- Job: take the turn from a universal joint above a robot's moving platform and pass it, 1 to 1, to a tool spindle 52 mm away.

Heights in mm from the platform's datum plane, up positive:
- Mating gear: 52 teeth, module 1, 20 degrees, from −6 to 2.
- Ball bearings 12 × 21 × 5: the lower from −14 to −9, the upper from 7.9 to 12.9.
- Lip seal for a 12 shaft, from 14.2 to 17.2. Above it the part is hosed with water; below it is grease.
- Universal joint: bore 12, from 18 to 30, with a 4 cross pin at 24.
- Gear chamber: 57 across, from −7 to 8.
- Torque 7.7 N m rated, 22 peak, both ways, with little play.
- Light, as the platform accelerates hard.
- 300 a year.

The centre distance and the 1 to 1 ratio settle the teeth: 52 of module 1, with 0.06 mm of backlash in the pair. At 22 N m they carry 22 / 0.026 = 846 N. By Lewis that is about 260 MPa over 8 mm of width, which hardened steel bears.

Shaft and gear are one piece, so no key or fit adds play. Since the upper end runs wet and under a seal lip, the steel is stainless 420, turned, hobbed, hardened and ground.

With the gear a solid disc the part would weigh about 165 g, too much on a platform that accelerates hard. So each face of the gear has a turned recess 2.5 mm deep, from 20 to 44 mm across. That takes off about 47 g, which brings the part to about 118 g, and leaves a web of 3 mm, which 22 N m shears with only 12 MPa.

The shaft is 12 mm at both bearings and all the way up through the seal into the joint. Shoulders of 14.5 mm either side of the teeth locate the inner rings. It ends at 29.5, half a millimetre short of the joint's throat. A 4 mm cross hole at 24 takes the joint's pin.

The seal goes on over this end, where a lead-in of only 0.3 mm could fold its lip and a cross hole with sharp edges could cut it. So the end has a lead-in of 1 mm on the radius at 30 degrees to the axis, polished, and the hole's edges are rounded by 0.3 mm.

The model, in build123d:

```python
"""Pinion."""

import math
from build123d import *

BEARINGS = {"6004": (20, 42, 12), "6002": (15, 32, 9), "6900": (10, 22, 6), "688": (8, 16, 5), "6804": (20, 32, 7), "6801": (12, 21, 5)}
JOINT_UP = 43
JOINT_D = 22
JOINT_THROAT = 13
JOINT_PIN_Z = 19
CROSS_PIN = 4
SEAM_Z = 8
GEAR_MODULE, GEAR_TEETH, GEAR_Z, GEAR_W, BACKLASH = 1, 52, -6, 8, 0.06
PINION_Z = -14
GEAR_RECESS = (20, 44, 2.5)  # turned into each face of the gear: inner and outer diameter, depth
SEAL_LEAD, SEAL_ANGLE, HOLE_ROUND = 1, 30, 0.3  # the seal's lip slides over the upper end, which is polished, and over the cross hole


def sin(degrees):
    return math.sin(math.radians(degrees))


def cos(degrees):
    return math.cos(math.radians(degrees))


def turned_by(point, angle):
    x, y = point[:2]
    return (x * cos(angle) - y * sin(angle), x * sin(angle) + y * cos(angle), *point[2:])


def facing(at, way):
    """A place whose z axis points along way."""
    return Location(Plane(at, z_dir=way))


def outline(points, plane=Plane.XY):
    """A face through (x, y) points; (x, y, r) is reached by an arc, clockwise if r is positive."""
    with BuildSketch() as sketch:
        with BuildLine():
            for a, b in zip(points[-1:] + points, points):
                if len(b) > 2:
                    RadiusArc(a[:2], b[:2], b[2])
                else:
                    Line(a[:2], b)
        make_face()
    face = sketch.sketch.face()
    return plane * (face if face.normal_at().Z > 0 else -face)


def half(points):
    """The half section of a round piece, from (radius, z) points."""
    return outline(points, Plane.XZ)


def stepped(start, steps, edge=0.3):
    """The half section of a shaft from (diameter, end) steps, with a lead-in at every outer corner."""
    points, sizes = [(0, start)], [0] + [d for d, _ in steps] + [0]
    for before, (d, end), after in zip(sizes, steps, sizes[2:]):
        points += [(d / 2 - edge, start), (d / 2, start + edge)] if d - before > 3 * edge else [(d / 2, start)]
        points += [(d / 2, end - edge), (d / 2 - edge, end)] if d - after > 3 * edge else [(d / 2, end)]
        start = end
    return half(points + [(0, start)])


PINION_BEARING = BEARINGS["6801"]
PINION_ZS = (PINION_Z, SEAM_Z - 0.1)  # its bearings have 0.1 of end float


def gear_outline():
    """Involute teeth of 20 degrees, one of them on +x."""
    pitch = GEAR_MODULE * GEAR_TEETH / 2
    base, root, tip = pitch * cos(20), pitch - 1.25 * GEAR_MODULE, pitch + GEAR_MODULE
    involute = lambda r: math.sqrt((r / base) ** 2 - 1) - math.acos(base / r)
    flank = lambda r: math.degrees((math.pi * GEAR_MODULE - BACKLASH) / (4 * pitch) + involute(pitch) - involute(r))
    with BuildSketch() as teeth:
        with BuildLine():
            for k in range(GEAR_TEETH):
                at = lambda r, side, k=k: turned_by((r, 0), 360 * k / GEAR_TEETH + side * flank(r))
                ThreePointArc(at(root, -1), at(pitch, -1), at(tip, -1))
                Line(at(tip, -1), at(tip, 1))
                ThreePointArc(at(tip, 1), at(pitch, 1), at(root, 1))
                Line(at(root, 1), at(root, -1, k + 1))
        make_face()
    return teeth.sketch


GEAR_D = GEAR_MODULE * (GEAR_TEETH + 2)
PINION_STEPS = [(PINION_BEARING[0] + 0.01, PINION_Z + PINION_BEARING[2]), (14.5, GEAR_Z), (GEAR_D, GEAR_Z + GEAR_W), (14.5, PINION_ZS[1]),
                (PINION_BEARING[0], JOINT_UP - JOINT_THROAT - 0.5)]

with BuildPart() as pinion:
    revolve(Rot(0, 0, 90) * stepped(PINION_Z, [(min(d, GEAR_D - 6), z) for d, z in PINION_STEPS]), Axis.Z)  # its seam lies clear of the cross hole
    with BuildSketch(Plane.XY.offset(GEAR_Z)):
        add(gear_outline())
    extrude(amount=GEAR_W)
    inner, outer, depth = GEAR_RECESS
    for z in (GEAR_Z, GEAR_Z + GEAR_W - depth):
        revolve(half([(inner / 2, z), (outer / 2, z), (outer / 2, z + depth), (inner / 2, z + depth)]), Axis.Z, mode=Mode.SUBTRACT)
    r, end, run = PINION_BEARING[0] / 2, PINION_STEPS[-1][1], SEAL_LEAD * cos(SEAL_ANGLE) / sin(SEAL_ANGLE)
    revolve(half([(r - SEAL_LEAD, end), (r + SEAL_LEAD, end - 2 * run), (r + SEAL_LEAD, end)]), Axis.Z, mode=Mode.SUBTRACT)  # the seal's lead-in
    with Locations(facing((0, 0, JOINT_UP - JOINT_PIN_Z), (1, 0, 0))):
        Cylinder(CROSS_PIN / 2, 2 * JOINT_D, mode=Mode.SUBTRACT)
    fillet(pinion.edges().filter_by(GeomType.BSPLINE), HOLE_ROUND)  # the cross hole's two rims

result = pinion.part
```
